An air-opened acid valve has a piston that a spring pushes shut. This part closes the air cylinder, backs the spring and limits the piston's lift. Heights count from the cylinder's open end, up being outward.

- Cylinder: 52 mm outside, with an M45 x 1.5 thread from 0 to -9.5 mm and a clear 45.5 mm bore on to -12.5 mm.
- Piston: its top, a ring from 29 to 41.8 mm across, lies at -14 mm when shut. It may rise 2.25 mm.
- Spring: 28 mm outside, 35 mm long when free. Its foot is at -24 mm, and it must be 25 mm long when the valve is shut.
- Indicator pin: 10 mm, on the piston's axis, up to 14 mm when shut. It must stay visible.
- Air above the piston must escape.
- Force outward: at most 677 N from air and 249 N from liquid.
- Acid fumes, 15 to 40 °C.
- Six per cabinet, 150 a year.

Two lengths matter, and both are turned from one shoulder. The cap's 52 mm flange seats on the cylinder's end. From there the skirt reaches down to -11.75 mm, which stops the piston after exactly 2.25 mm, and the spring's seat lies at +1 mm, which makes the spring 25 mm long.

The long skirt also helps assembly: its thread catches before the spring is touched, so nobody has to press 300 N down while looking for the first turn.

About 6.5 mm of thread is engaged. Taking half of that as solid, 926 N / (π x 43.5 x 3.25 mm²) = 2.1 MPa, which is little for PVDF. A relief under the flange lets it seat fully.

The pin passes a 10.5 mm hole in a raised boss that ends at 9 mm, so 5 mm of it shows when shut. The gap round the pin lets the air out.

Two 4 mm holes take a pin spanner. PVDF rod is turned because it withstands the fumes.

CAD program (OpenSCAD, mm):

```openscad
// Valve cap. Here z counts from the axis of the valve's ports, up being outward; the cylinder's open end lies at z = 61.

$fn = 96;

VALVE_WAYS = [[9, 0], [7, 12]];
LIFT = VALVE_WAYS[0][0] / 4;  // the gap over the seat then has the area of its bore
CAP_THREAD = 45;
CYLINDER_D = 52;
CYLINDER_TOP = 61;
PISTON_TOP = 47;
CAP_TOP = 66;
PIN_D = 10;
SPANNER_HOLES = [[-19, 0], [19, 0]];
SPRING_Z = 37;
SPRING_L = 25;
SPRING_D = 28;
RELIEF = 3;
NECK = 2.4;
eps = 0.01;

// Cylinders along z, cut through the face at z1.
module bore(d, z0, z1, points = [[0, 0]]) {
    for (p = points)
        translate([p[0], p[1], z0])
            cylinder(d = d, h = z1 - z0 + eps);
}

// Half section of a round piece from [diameter, z] corners.
module profile(points) {
    polygon([for (p = points) [p[0] / 2, p[1]]]);
}

stop = PISTON_TOP + LIFT;
roof = SPRING_Z + SPRING_L;

module cap() {
    difference() {
        rotate_extrude()
            profile([
                [SPRING_D + 1, stop],
                [CAP_THREAD - 2, stop],
                [CAP_THREAD, stop + 1],
                [CAP_THREAD, CYLINDER_TOP - RELIEF],
                [CAP_THREAD - NECK, CYLINDER_TOP - RELIEF],
                [CAP_THREAD - NECK, CYLINDER_TOP],
                [CYLINDER_D, CYLINDER_TOP],
                [CYLINDER_D, CAP_TOP - 1],
                [CYLINDER_D - 2, CAP_TOP],
                [24, CAP_TOP],
                [24, CAP_TOP + 4],
                [PIN_D + 0.5, CAP_TOP + 4],
                [PIN_D + 0.5, roof],
                [SPRING_D + 1, roof]
            ]);
        bore(4, CAP_TOP - 3, CAP_TOP, SPANNER_HOLES);
    }
}

cap();
```
